A robot arm's elbow is a black aluminium tube with its outer corner cut off. This part closes the opening, and comes off whenever someone needs the boards and plugs inside.

Datum: the plane of the opening's rim, x toward its pointed end, heights positive outward.
- The rim is a teardrop from x = -56 to x = +90 mm and 103 mm wide. The closure should meet it flush.
- Inside, the elbow's flanks are 100 mm apart at the screws, and curve in to 98.5 mm at the rim by x = -4.8 mm. Each has a countersunk M3 hole at x = 0.2 mm, 12.6 mm below the rim, entered from outside.
- Cable loops rise to about 20 mm above the rim near the middle, and the edge of a servo drive as high at x = -31 mm.
- A rubber disc, 78 mm across and 3 mm thick, sits on the outermost face, parallel to the rim.
- Loads are handling and light knocks, in dust.
- Nine are needed a year.

The shape runs from a teardrop to a round top and is hollow, and nine a year won't pay for a mould. I print it in PA12 powder, which needs no supports.

It stands 25 mm high with its inner roof at 22 mm, about 2 mm over the cables and the drive. The first 1.5 mm rises square from the rim, so the edge isn't a feather. The foot follows the elbow's own edge to within 0.2 mm, and bears on over 1 mm all round. A plain blend of the two tubes' outlines would be 106 mm wide: it would stand up to 1.8 mm proud of the rim on each flank, and bear there on as little as 0.2 mm. The wall is 2 mm, measured level. At the pointed end it slopes about 64 degrees from upright, where 2 mm would leave under 1 mm of real thickness, so I double it there.

A recess 78.6 mm across and 1 mm deep centres the rubber and leaves a 2 mm roof. Two lugs, 10 mm wide and 5.5 mm thick, reach into the elbow with 0.5 mm to spare at each screw. Toward the blunt end the flanks curve in, and there a square edge would foul its flank by 0.25 mm. So I bevel that edge of each lug, 2.8 mm wide and 1 mm deep, over its whole length, since all of it slides past the rim. That leaves 0.1 mm at the tightest spot, and a few strokes of a file there if a print runs large. The lugs' tops end 5 mm above the rim; at 8 mm they would stand 0.3 mm out of the cap's flanks. Their 4 mm holes take M3 inserts. Ten shallow grooves mark the flank.

The part in FreeCAD (millimetres):

```python
"""Elbow cap."""

import math
import FreeCAD as App
import Part
from FreeCAD import Vector


def sin(degrees):
    return math.sin(math.radians(degrees))


def cos(degrees):
    return math.cos(math.radians(degrees))


def spaced(count, start=0):
    return [start + 360 * k / count for k in range(count)]


TUBE_R = 53
BORE_R = 50
CROTCH_R = 20  # of the bend between the elbow's two tubes
CAP_LEAN = 30
CAP_OFFSET = 9
CAP_H = 25
CAP_TOP_R = 43
CAP_TOP_AT = -2
CAP_WALL = 2
PAD_R = 39
CAP_LAND = 1.5  # its rim rises square so far, and leaves no feather edge
TICK_W, TICK_H, TICK_DEPTH, TICK_ANGLES = 1.2, 11, 0.7, spaced(10, 18)  # short grooves in the cap's flank
CAP_SCREW = (2, 3)  # the cap's screws, along the elbow's two tubes from where their axes meet

CAP_PLANE = App.Placement(
    Vector(-CAP_OFFSET * sin(CAP_LEAN), 0, -CAP_OFFSET * cos(CAP_LEAN)),
    App.Rotation(Vector(cos(CAP_LEAN), 0, -sin(CAP_LEAN)), Vector(0, -1, 0), Vector(-sin(CAP_LEAN), 0, -cos(CAP_LEAN)), "ZXY"),
)


def rim_half(u):
    """Half the width of the elbow's rim at x = u, on either tube or on the bend between them."""
    x, z = u * cos(CAP_LEAN) - CAP_OFFSET * sin(CAP_LEAN), -u * sin(CAP_LEAN) - CAP_OFFSET * cos(CAP_LEAN)
    apart = abs(x - z)
    if apart < CROTCH_R:
        apart = 2 * CROTCH_R - math.sqrt(2 * CROTCH_R ** 2 - apart ** 2)
    return math.sqrt(max(TUBE_R ** 2 - ((apart - x - z) / 2) ** 2, 0))


def cap_section(rise, inset):
    """The cap's outline at a height: the elbow's teardrop at the foot, a circle at the top."""
    share, points = max(rise - CAP_LAND, 0) / (CAP_H - CAP_LAND), []
    shift = CAP_OFFSET * sin(CAP_LEAN) / cos(CAP_LEAN), -CAP_OFFSET * cos(CAP_LEAN) / sin(CAP_LEAN)
    for a in spaced(36):
        blend = (1 + math.tanh(3 * cos(a))) / 2
        u = (TUBE_R * cos(a) / sin(CAP_LEAN) + shift[1]) * blend + (TUBE_R * cos(a) / cos(CAP_LEAN) + shift[0]) * (1 - blend)
        half = rim_half(u)  # keeps the foot flush with the elbow's flanks
        foot = Vector(u, max(-half, min(TUBE_R * sin(a), half)), rise)
        crest = Vector(CAP_TOP_AT + CAP_TOP_R * cos(a), CAP_TOP_R * sin(a), rise)
        point = foot * (1 - share) + crest * share
        points.append(point - Vector(cos(a) * (1 + max(cos(a), 0)), sin(a), 0) * inset)
    curve = Part.BSplineCurve()
    curve.interpolate(Points=points, PeriodicFlag=True, Parameters=[float(k) for k in range(len(points) + 1)])
    return Part.Wire([curve.toShape()])


def make_elbow_cap():
    """z = 0 lies on the elbow's rim, x runs to the teardrop's tip."""
    in_cap = CAP_PLANE.inverse()
    cap = Part.makeLoft([cap_section(rise, 0) for rise in (0, CAP_LAND, CAP_H)], True, True)
    cap = cap.cut(Part.makeLoft([cap_section(rise, CAP_WALL) for rise in (-1, CAP_LAND, CAP_H - CAP_WALL - 1)], True, True))
    cap = cap.cut(Part.makeCylinder(PAD_R + 0.3, 1, Vector(CAP_TOP_AT, 0, CAP_H - 1)))

    core = Part.makeLoft([cap_section(CAP_LAND, TICK_DEPTH), cap_section(CAP_H, TICK_DEPTH)], True, True)
    for a in TICK_ANGLES:
        tick = Part.makeBox(60, TICK_W, TICK_H, Vector(30, -TICK_W / 2, CAP_LAND + 1))
        tick.rotate(Vector(0, 0, 0), Vector(0, 0, 1), a)
        cap = cap.cut(tick.cut(core))

    # two lugs reach into the elbow
    screw = in_cap.multVec(Vector(CAP_SCREW[0], 0, CAP_SCREW[1]))
    u, w = screw.x, screw.z
    face = -BORE_R + 0.5
    lug = Part.makeBox(10, 5.5, 5 - (w - 4), Vector(u - 5, face, w - 4))
    corners = [
        e for e in lug.Edges
        if abs(e.CenterOfMass.z - (w - 4)) < 0.01 and abs(abs(e.CenterOfMass.x - u) - 5) < 0.01
    ]
    lug = lug.makeFillet(3, corners)
    # a bevel, 2.8 wide and 1 deep, clears the flank where it curves in toward the blunt end
    bevel = Part.Face(Part.makePolygon([
        Vector(u - 2.2 + 2.8, face - 1, w - 5),
        Vector(u - 5 - 2.8, face + 2, w - 5),
        Vector(u - 5 - 2.8, face - 1, w - 5),
        Vector(u - 2.2 + 2.8, face - 1, w - 5),
    ]))
    lug = lug.cut(bevel.extrude(Vector(0, 0, 5 - w + 6)))
    lug = lug.cut(Part.makeCylinder(2, 7.5, Vector(u, face - 1, w), Vector(0, 1, 0)))
    cap = cap.fuse(lug)
    cap = cap.fuse(lug.mirror(Vector(0, 0, 0), Vector(0, 1, 0)))
    return cap.removeSplitter()


result = make_elbow_cap()
Part.show(result)
```
